Three motor controllers of a drone sit on a finned aluminium plate in the belly. This cover closes the belly, carries that plate and lets outside air reach its fins. It is opened for service.

Datum: the cover's centre on the belly's outer surface; y along the body, z up, mm.
- Belly: round, radius about 25, skin 0.8.
- Opening: 34 × 74 with 5 mm corners, and a ledge 1.5 wide along the sides, leaving 31 across. The ledge also runs across the ends, except for their middle 6.4.
- Plate: 28 × 40 × 1.2, underside at z 9.2. Six fins hang 8 down and span 23.5 across; they run along y.
- Screws: two 2.2 mm tapping screws from below, at y ±32.5, into bosses whose faces are at z 3.3. Heads 4.2 across must not stand out.
- Air passes along y at 12 to 25 m/s in forward flight. In hover, when all three controllers work, this stream is missing. Drizzle must not reach the controllers.
- One per aircraft, 100 aircraft a year.

The fins need moving air and the controllers need to stay dry, so the plate itself becomes the wall between them. The cover forms a well that is open below, and the plate is bonded into a pocket that closes its top. The fins then end about 1 mm above the belly's lowest line, safe from the ground, though the outermost stand up to 1.7 mm out of its curve.

The well is 26 mm wide, just over the fins. Along the flow it is about 54 mm long at the belly's lowest line and narrows to the plate's 40 mm, so its ends slope. At about 52° to the skin they are too steep for the stream to follow, and the air deep between the fins is slower than outside. The controllers' temperature must therefore be measured in hover and in forward flight before long flights. Outside, the pocket is 30 mm wide, which passes the 31 mm between the ledges.

The skin follows the belly at 0.8 mm with 0.2 mm of play all round. That joint has no seal of its own, and at the middle of each end no ledge lies behind it, so bare it would let drizzle in. I therefore close it with waterproof vinyl tape from outside, all round, with the strips overlapping at the corners. Along the sides the tape is 8 mm wide and centred on the joint, as the well begins about 5 mm away. Across the ends that width would stop halfway over the screw holes, so there it is 12 mm wide and starts 1 mm outside the well: it covers the screws and reaches 3 mm past the joint. The well stays open. The tape is peeled off for service, and new tape is laid each time the cover is closed. Under each screw a pad rises to meet the body's boss, with a 4.6 mm counterbore that sinks the head. A curved skin with a sloping well is simple to sinter in PA12; it is sanded and painted.

The part in FreeCAD (millimetres):

```python
"""Hatch, drawn in its place in the aircraft: the brief's datum lies at y 381, z 12.3."""

import math
import FreeCAD as App
import Part
from FreeCAD import Vector

SKIN = 0.8  # wall of the body and the wings
BOND = 0.08  # bond line
PLAY = 0.2  # between sintered pieces that slide
FUSELAGE = [(0, 45.5, 1.5), (4, 46.5, 8.8), (15, 49, 19), (40, 53, 31.7), (80, 57.5, 41.6), (120, 59.7, 46.2), (156, 60, 46.7), (185, 58.3, 45.6), (220, 54.6, 42.5),
            (260, 49, 37.3), (300, 44.2, 32.2), (360, 38.8, 26.5), (440, 35, 22.4), (500, 34.5, 20), (525, 36, 18), (542, 40, 13.5), (556, 45.5, 3)]
BODY_END = FUSELAGE[-1][0]
HATCH_Y = 381
HATCH_SIZE = (34, 74)
HATCH_CORNER = 5
HATCH_SCREW_Y, HATCH_SEAT, HATCH_PAD = 32.5, 14.4, 15.6
WELL_W, WELL_L = 26, 56  # the cooling plate's fins stand in the open air in this well
CAP_WINDOW = (9, 480, 523.9)
COOLER_Z = 21.5
COOLER_SIZE = (28, 40, 1.2)
TAP_CLEAR = 2.5
TAP_HEAD = 4.6


def faired(rows, at):
    """The values of a table at a place between its rows, on smooth curves that never overshoot them."""
    rates = [[(v - u) / (b[0] - a[0]) for u, v in zip(a[1:], b[1:])] for a, b in zip(rows, rows[1:])]
    slopes = [rates[0], *([2 * p * q / (p + q) if p * q > 0 else 0 for p, q in zip(a, b)] for a, b in zip(rates, rates[1:])), rates[-1]]
    k = max(0, min(sum(r[0] <= at for r in rows) - 1, len(rows) - 2))
    h = rows[k + 1][0] - rows[k][0]
    t = (at - rows[k][0]) / h
    return [(1 + 2 * t) * (1 - t) ** 2 * a + t * (1 - t) ** 2 * h * p + t * t * (3 - 2 * t) * b + t * t * (t - 1) * h * q
            for a, b, p, q in zip(rows[k][1:], rows[k + 1][1:], slopes[k], slopes[k + 1])]


def station(y, wall=0.0):
    """Height of the centre and radius of the fuselage at y, that far under its surface."""
    def outside(at):
        z, area = faired([(r[0], r[1], r[2] ** 2) for r in FUSELAGE], at)
        return z, math.sqrt(max(area, 0))
    (z, r), (z0, r0), (z1, r1) = outside(y), outside(y - 0.5), outside(y + 0.5)
    return z, r - wall * math.hypot(1, abs(r1 - r0) + abs(z1 - z0))


def fuselage(y0, y1, wall=0.0):
    places = [y0]
    while places[-1] < y1:
        places.append(places[-1] + min(1 + 0.3 * min(places[-1], BODY_END - places[-1]), 14))
    places = [y0 + (y - y0) * (y1 - y0) / (places[-1] - y0) for y in places]
    wires = []
    for y in places:
        z, r = station(y, wall)
        wires.append(Part.Wire(Part.makeCircle(r, Vector(0, y, z), Vector(0, 1, 0))))
    return Part.makeLoft(wires, True, False, False, 8)


HATCH_SCREWS = [HATCH_Y + way * HATCH_SCREW_Y for way in (-1, 1)]


def rod(y, d, z0, z1):
    return Part.makeCylinder(d / 2, z1 - z0, Vector(0, y, z0))


def hatch_prism(grow):
    w, l = HATCH_SIZE[0] + 2 * grow, HATCH_SIZE[1] + 2 * grow
    block = Part.makeBox(w, l, 30, Vector(-w / 2, HATCH_Y - l / 2, 0))
    return block.makeFillet(HATCH_CORNER + grow, [e for e in block.Edges if e.BoundBox.ZLength > 1])


def boom(wall):
    return fuselage(HATCH_Y - HATCH_SIZE[1], CAP_WINDOW[2], wall)


def well(low, high, half_width):
    """Trapezoid from the floor to the cooler, with these half lengths at its bottom and top."""
    points = [Vector(-half_width, HATCH_Y + y, z) for y, z in ((low, floor), (high, COOLER_Z), (-high, COOLER_Z), (-low, floor))]
    return Part.Face(Part.makePolygon(points + points[:1])).extrude(Vector(2 * half_width, 0, 0))


def cooler_box(w, l, h, z):
    return Part.makeBox(w, l, h, Vector(-w / 2, HATCH_Y - l / 2, z))


(width, length, base), floor = COOLER_SIZE, station(HATCH_Y)[0] - station(HATCH_Y)[1] - 1

hatch = boom(0).common(hatch_prism(-PLAY))  # the joint round it and the screws are taped over from outside

# all above the skin, less the pads for the screws and the walls of the well
inside = boom(SKIN)
for screw in HATCH_SCREWS:
    inside = inside.cut(rod(screw, TAP_HEAD + 1.8, 0, HATCH_PAD))
inside = inside.cut(well(WELL_L / 2 + 1.2, length / 2 + 1.2, WELL_W / 2 + SKIN))
inside = inside.cut(cooler_box(width + 2, length + 2.4, base + SKIN, COOLER_Z - SKIN))
hatch = hatch.cut(inside)

hatch = hatch.cut(well(WELL_L / 2, length / 2 + BOND, WELL_W / 2))
hatch = hatch.cut(cooler_box(width + 2 * BOND, length + 2 * BOND, 2 * base, COOLER_Z))
for screw in HATCH_SCREWS:
    hatch = hatch.cut(rod(screw, TAP_CLEAR, 0, HATCH_PAD + 1))
    hatch = hatch.cut(rod(screw, TAP_HEAD, 0, HATCH_SEAT))

result = hatch.removeSplitter()
Part.show(result)
```
